The belly hangs under a drone's frame plate and carries two 7.2 kg battery drawers and a 20 kg payload, 740 N in all at full thrust, through rain and spray. From the rotors' middle (x port, y aft, mm), the plate runs from y −450 to 490 with M4 screws at x ±177, and a tongue 84 wide runs on from it to y −548; a front bulkhead has M4 at x ±110, 21 above the plate's underside, and body shells stand at x ±172. The drawers, 150 wide and 139 high at x ±83, leave astern on 16 mm of rails and beams (y −76, 76, 228); the floor also passes M6 payload bolts (±130, ±76), M10 latches (±83, 76), a 16 mm socket (0, −260) and 10 mm drains (±40; −328, −245), and takes outside rails at x ±159 (M4; y −365, −275, −180), a drawer stop (M3; ±40, ±120; −170.5) and a lip under its front edge (M3; 0, ±120; −380), with 150 made yearly.

The belly is a long trough that has to be light and stiff, so it is one blank of 1.2 mm 5052-H32, laser-cut and bent with 1.5 mm inside radii. The flanges and front flap are bent first and the two sides last, while the brake can still reach.

It is 336 mm wide over the side walls, which leaves 4 mm to the rim of each body shell; the flanges make it 369 and reach into the hollow shells. The floor lies 176 mm below the plate: 139 for the drawers, 16 for rails and beams, the sheet itself, and 20 over the carrying handles. The tail stays open for the drawers.

The cross beams reach almost to the side walls, so the load goes up the walls in tension and the thin floor hardly bends. Flanges 16.5 mm wide turn outward under the plate, where eighteen screws share the 740 N, about 41 N each on average.

The front flap rises to the bulkhead and closes the nose end, with sealant and foam at its edges. The bare sheet would let rain and spray in to the batteries: it leaves a 1.8 mm slit along each side wall, which is bent up past the flap, a slot 92 wide and 4 high under the plate's tongue, and a gap 10 long and 2.7 high over each wall, between flap and flange. Both slits are filled with sealant after bending, down to the floor's corners. A soft closed-cell foam strip, 334 long, 15 high and 12 thick, is glued to the flap's back from wall to wall. It stands 2 mm too high, so it presses against the plate, closes the slot and both gaps, and gives way round the four screw heads there.

CAD program (build123d, mm):

```python
"""Belly. x and y run from the rotors' middle; z = 0 is the height of the drone's arms, 31 above the frame plate's underside."""

from build123d import *

BODY_MID = 20  # body and landing gear are centred this far aft
CLEAR = {3: 3.4, 4: 4.5, 5: 5.5, 6: 6.6}
CLINCH = {3: 4.2, 4: 5.4}
CLAMP_H = 28
PLATE_T = 3
PLATE_Z = -CLAMP_H - PLATE_T
PLATE_L = 940
PLATE_FRONT, PLATE_REAR = BODY_MID - PLATE_L / 2, BODY_MID + PLATE_L / 2
TONGUE_W = 84
BULKHEAD_LUGS, BULKHEAD_LUG_Z = (-110, 110), -10
VENT_Y = (-264, 0)  # middles of the fan bridges
SPOUT_X = 40
NIPPLE_Y = -64
BELLY_X, BELLY_T, BELLY_Z, SHEET_R = 168, 1.2, -207, 1.5
BELLY_FLOOR = BELLY_Z + BELLY_T
BELLY_FRONT, BELLY_REAR = -390, 270  # ends of the floor
BELLY_CHEEK_FRONT = [(-412, -203), (-505, -62), (-562, 24), (PLATE_FRONT - 7, 24)]
BELLY_CHEEK_REAR = [(PLATE_REAR + 7, 24), (606, 24), (578, -26), (486, -72)]
BELLY_FLANGE, BELLY_FLANGE_W, BACKING = (-440, 480), 16.5, (15, 3)  # a strip backs each flange up to its bend
BELLY_SCREW_X, BELLY_SCREW_Y = BELLY_X + SHEET_R + BACKING[0] / 2, (-415, -375, -250, -100, 100, 230, 340, 415, 455)  # closest at the legs
BELLY_FLAP_X, BELLY_FLAP_KNEE, BELLY_FLAP_TOP = 165, -115, -2
LIP_SCREWS = (-120, 0, 120)
LIP_SCREW_Y = -380
PAYLOAD_RAIL_X = 159
PAYLOAD_RAIL_Y = -240
PAYLOAD_SCREWS = (-125, -35, 60)
BEAM_Y = (-76, 76, 228)
HARD_POINT_X = 130
KIT_SOCKET_Y = -260
KIT_SOCKET = (16, 15)
REAR_DRAIN_Y = -245
DRAIN_D = 10
PACK = (136, 290, 88)
PACK_X = 83
LATCH_Y = BEAM_Y[1]
LATCH_D = 10
TRAY_T = 1.5
CUSHION = (110, 20, 8)
CUSHION_SQUEEZE = 2
TRAY_END = PACK[1] / 2 + CUSHION[2] - CUSHION_SQUEEZE + TRAY_T
RAIL_SCREW_X = 71
RAIL_PILOT = 2.8
MOUTH_SCREW_X = 30
STOP_SCREWS = (-120, -40, 40, 120)
STOP_SCREW_Y = -12
STOP_Y = -TRAY_END - CUSHION[2] + CUSHION_SQUEEZE
HIGH = (Align.CENTER, Align.CENTER, Align.MAX)


def at_height(points, z):
    return [(x, y, z) for x, y in points]


def facing(point, way):
    """A place whose z points that way."""
    return Plane(point, z_dir=way).location


def outline(points, radius=0):
    """A polygon with round corners, as a sketch."""
    with BuildSketch(mode=Mode.PRIVATE) as shape:
        with BuildLine():
            FilletPolyline(*points, radius=radius, close=True) if radius else Polyline(*points, close=True)
        make_face()
    return shape.sketch


def bent(path, radii, t):
    """The section of a sheet that lies to the left of the path; radii are those inside the bends."""
    points = [Vector(p) for p in path]
    ways = [(b - a).normalized() for a, b in zip(points, points[1:])]
    lefts = [Vector(-w.Y, w.X) for w in ways]
    other = [p + (a + b) * (t / (1 + a.dot(b))) for p, a, b in zip(points, lefts[:1] + lefts, lefts + lefts[-1:])]
    turns_left = [a.cross(b).Z > 0 for a, b in zip(ways, ways[1:])]
    with BuildSketch(mode=Mode.PRIVATE) as section:
        with BuildLine():
            FilletPolyline(*points, radius=[r + t * left for r, left in zip(radii, turns_left)])
            FilletPolyline(*other, radius=[r + t * (not left) for r, left in zip(radii, turns_left)])
            Line(points[0], other[0])
            Line(points[-1], other[-1])
        make_face()
    return section.sketch


def bore(places, d, depth):
    """Holes that run down from these places, in the part that is being built."""
    with Locations(*places):
        Cylinder(d / 2, depth, align=HIGH, mode=Mode.SUBTRACT)


BELLY_SCREWS = [(side * BELLY_SCREW_X, y) for side in (1, -1) for y in BELLY_SCREW_Y]
DRAINS = [(side * SPOUT_X, y) for y in (VENT_Y[0] + NIPPLE_Y, REAR_DRAIN_Y) for side in (1, -1)]
PAYLOAD_FIXINGS = [(side * PAYLOAD_RAIL_X, PAYLOAD_RAIL_Y + y) for side in (1, -1) for y in PAYLOAD_SCREWS]
LIP_FIXINGS = [(x, LIP_SCREW_Y) for x in LIP_SCREWS]
HARD_POINTS = [(side * HARD_POINT_X, y) for y in BEAM_Y[:2] for side in (1, -1)]
BEAM_HOLES = [side * PACK_X + end * RAIL_SCREW_X for side in (1, -1) for end in (1, -1)]
MOUTH_HOLES = [side * PACK_X + end * MOUTH_SCREW_X for side in (1, -1) for end in (1, -1)]
RAIL_FIXINGS = [(x, y) for x in BEAM_HOLES for y in BEAM_Y] + [(x, BEAM_Y[2]) for x in MOUTH_HOLES]
STOP_FIXINGS = [(x, STOP_Y + STOP_SCREW_Y) for x in STOP_SCREWS]
LATCHES = [(side * PACK_X, LATCH_Y) for side in (1, -1)]


def both_sides(half):
    return half + [(-x, y) for x, y in reversed(half)]


bend, top = SHEET_R + BELLY_T, PLATE_Z - SHEET_R - BELLY_T
(_, ear_z), wall = BELLY_CHEEK_FRONT[-1], BELLY_X - BELLY_T
side = [(BELLY_FRONT, BELLY_Z), (BELLY_REAR, BELLY_Z), (BELLY_REAR, BELLY_CHEEK_FRONT[0][1]), *BELLY_CHEEK_REAR[::-1], (BELLY_CHEEK_REAR[0][0], top), (BELLY_CHEEK_FRONT[-1][0], top),
        *BELLY_CHEEK_FRONT[::-1], (BELLY_FRONT, BELLY_CHEEK_FRONT[0][1])]
flap = [(PLATE_FRONT - BELLY_T, BELLY_FLAP_TOP), (PLATE_FRONT - BELLY_T, BELLY_FLAP_KNEE), (BELLY_FRONT - bend, BELLY_Z), (BELLY_FRONT + bend, BELLY_Z)]
# Sealant fills the slits beside the flap; a foam strip on its back, from wall to wall, closes the gaps under the plate
with BuildPart() as front:
    extrude(Plane.YZ * bent(flap, [SHEET_R] * 2, BELLY_T), BELLY_FLAP_X, both=True)
    with BuildSketch(Plane.XZ):
        with Locations((0, PLATE_Z - 4)):
            RectangleRounded(TONGUE_W + 8, 80, 3, align=(Align.CENTER, Align.MIN))
    extrude(amount=-2 * PLATE_FRONT, mode=Mode.SUBTRACT)
    bore([facing((x, PLATE_FRONT - BELLY_T, BULKHEAD_LUG_Z), (0, -1, 0)) for x in BULKHEAD_LUGS], CLEAR[5], BELLY_T)
with BuildPart() as belly:
    extrude(Plane.XZ * bent(both_sides([(-BELLY_X, ear_z), (-BELLY_X, BELLY_Z)]), [SHEET_R] * 2, BELLY_T), PLATE_L, both=True)
    extrude(Plane.YZ * outline(side), BELLY_X, both=True, mode=Mode.INTERSECT)
    flange = bent([(wall, top - bend), (wall, PLATE_Z), (BELLY_X + BELLY_FLANGE_W, PLATE_Z)][::-1], [SHEET_R], BELLY_T)
    add(mirror(extrude(Plane.XZ.offset(-BELLY_FLANGE[0]) * flange, BELLY_FLANGE[1] - BELLY_FLANGE[0], dir=(0, 1, 0), mode=Mode.PRIVATE), Plane.YZ, mode=Mode.PRIVATE))
    extrude(Plane.XZ.offset(-BELLY_FLANGE[0]) * flange, BELLY_FLANGE[1] - BELLY_FLANGE[0], dir=(0, 1, 0))
    add(front.part)
    bore(at_height(BELLY_SCREWS, PLATE_Z), CLEAR[4], BELLY_T)
    for points, d in ((PAYLOAD_FIXINGS, CLEAR[4]), (HARD_POINTS, CLEAR[6]), (RAIL_FIXINGS, RAIL_PILOT + 1), (LIP_FIXINGS, CLINCH[3]), (DRAINS, DRAIN_D + 0.2),
                      (STOP_FIXINGS, CLEAR[3]), (LATCHES, LATCH_D + 0.5), ([(0, KIT_SOCKET_Y)], KIT_SOCKET[0] + 0.2)):
        bore(at_height(points, BELLY_FLOOR), d, BELLY_T)

result = belly.part
```
